- Closes the litter bin of a cleaning robot. A fan keeps a slight vacuum in the bin, so the lid must seal. Staff lift it off by hand once the bin is out.
- Datum: centre of the bin's mouth, at the rim; x right, y forward.
- Bin: 170 × 184 mm outside, 165.6 × 179.6 mm inside, with 4 mm inner corners. Over its top 1.6 mm the mouth flares by 0.9 mm a side, to lead the seal in.
- Seal: self-adhesive foam tape, 3 mm wide and 2 mm thick, to be squeezed by about 30%. It should also hold the lid.
- The bin slides under a fixed roof 4 mm above its rim, between walls 172 mm apart.
- In the robot, an air duct stands at y 95 mm, between x −25 and 25 mm.
- Dust and crumbs; wiped clean.
- 1,000 a year.

The roof leaves 4 mm, so the lid is a flat plate 2.2 mm thick, and 1.8 mm stays free above it. All stiffness and sealing go downward into the bin.

A lip 7 mm deep carries the tape. It measures 162.8 × 176.8 mm, which leaves 1.4 mm to the bin's wall all round, below the flare, and squeezes the 2 mm foam by 30%. The tape therefore starts 2 mm under the plate. The foam's friction holds the lid, so it needs no catch. The lip is a hollow rim with walls of about 1.7 mm; a solid block there would sink in moulding.

A thumb tab, 30 mm wide, reaches 10 mm past the front edge. Its middle is at x 52, so it passes the duct with 12 mm to spare.

ABS wipes clean. The lid has no undercut, and a simple two-plate mould makes it.

The model, in FreeCAD:

```python
"""Bin lid. Its lip carries a foam seal, which also holds it in the bin's mouth; a thumb lifts it by the tab."""

import math

import FreeCAD as App
import Part
from FreeCAD import Vector

DRAFT = 1
LEAST_DRAFT = 0.6
TAPE_GAP = 1.4
BIN_W = 170
BIN_REAR = -135
BIN_FRONT = 49
BIN_WALL = 2.2


def rounded_rectangle(at, w, h, corner, z):
    """The outline of a rounded rectangle, centred on at, at height z."""
    x, y = at
    dx, dy = w / 2 - corner, h / 2 - corner
    centres = [
        Vector(x + dx, y + dy, z),
        Vector(x - dx, y + dy, z),
        Vector(x - dx, y - dy, z),
        Vector(x + dx, y - dy, z),
    ]
    outward = [Vector(corner, 0, 0), Vector(0, corner, 0), Vector(-corner, 0, 0), Vector(0, -corner, 0)]
    edges = []
    for i in range(4):
        j = (i + 1) % 4
        edges.append(Part.makeCircle(corner, centres[i], Vector(0, 0, 1), 90 * i, 90 * (i + 1)))
        edges.append(Part.makeLine(centres[i] + outward[j], centres[j] + outward[j]))
    return Part.Wire(edges)


def pad(at, w, h, corner, depth, draft=0):
    """A rounded rectangle on the XY plane, drawn out over depth; it narrows by the draft."""
    profile = rounded_rectangle(at, w, h, corner, 0)
    if not draft:
        return Part.Face(profile).extrude(Vector(0, 0, depth))
    inset = abs(depth) * math.tan(math.radians(draft))
    end = rounded_rectangle(at, w - 2 * inset, h - 2 * inset, corner - inset, depth)
    return Part.makeLoft([profile, end], True, True)


BIN_L = BIN_FRONT - BIN_REAR
LIP_W, LIP_L, LIP_R, LIP_H = BIN_W - 2 * (BIN_WALL + TAPE_GAP), BIN_L - 2 * (BIN_WALL + TAPE_GAP), 4 - TAPE_GAP, 7

lid = pad((0, 0), BIN_W, BIN_L, 6, BIN_WALL).fuse(pad((52, BIN_L / 2), 30, 20, 5, BIN_WALL))
lid = lid.fuse(pad((0, 0), LIP_W, LIP_L, LIP_R, -LIP_H, LEAST_DRAFT))
lid = lid.cut(pad((0, 0), LIP_W - 3.6, LIP_L - 3.6, 1, -LIP_H, -DRAFT))

result = lid.removeSplitter()
Part.show(result)
```
